Each boot of a 1 kg toy robot rests on two driven wheels and two free rollers. This is the roller.

- It turns on a fixed 2 mm steel pin, 6 mm above the floor.
- It works in a window of the sole, 7.6 mm wide and 12.6 mm long.
- Floor speed 0.27 m/s, forward and back, with sideways scrubbing whenever the robot turns.
- Load: 5 N at worst, when the robot's whole weight is on one boot's two rollers.
- House dust, no oil, no upkeep; it should run quietly and not mark floors.
- Four per robot, so 240,000 a year.

Acetal runs dry on steel and wears slowly, so the roller needs neither bush nor grease. The pin's height fixes the diameter at 12 mm. A width of 7 mm leaves 0.6 mm in the window.

The bore is 2.2 mm, loose enough that a little dust doesn't stop it. At 5 N the pin presses with only 5 / (2 × 7) = 0.4 MPa.

The tread is slightly crowned, 0.08 mm higher in the middle than at the edges. That frees it from both mould halves, which part round the crown, and with the 0.6 mm rounded edges it eases scrubbing in turns. One side is hollowed between rim and hub, down to a 1.8 mm floor. A solid roller would shrink unevenly and come out of round, and would take longer to cool.

The part in OpenSCAD (millimetres):

```openscad
// Roller.

$fn = 96;

GEAR_BORE = 2.2;
ROLLER_D = 12;
ROLLER_WIDE = 7;

r = ROLLER_D / 2;
half = ROLLER_WIDE / 2;
crown = 0.08;
corner_r = 0.6;
groove_floor = 1.8 - half;

lean = atan(crown / half);
corner_x = r - crown - corner_r * tan((90 - lean) / 2);
corner_z = half - corner_r;
steps = 24;

// Points of an arc about c, from angle a to angle b.
function arc(c, radius, a, b) = [
    for (i = [0:steps])
        let (t = a + (b - a) * i / steps)
            c + radius * [cos(t), sin(t)]
];

rotate_extrude()
    polygon(concat(
        [[GEAR_BORE / 2, -half]],
        arc([corner_x, -corner_z], corner_r, -90, -lean),
        [[r, 0]],
        arc([corner_x, corner_z], corner_r, lean, 90),
        [
            [r - 1.5, half],
            [r - 1.7, groove_floor],
            [2.6, groove_floor],
            [2.4, half],
            [GEAR_BORE / 2, half]
        ]
    ));
```
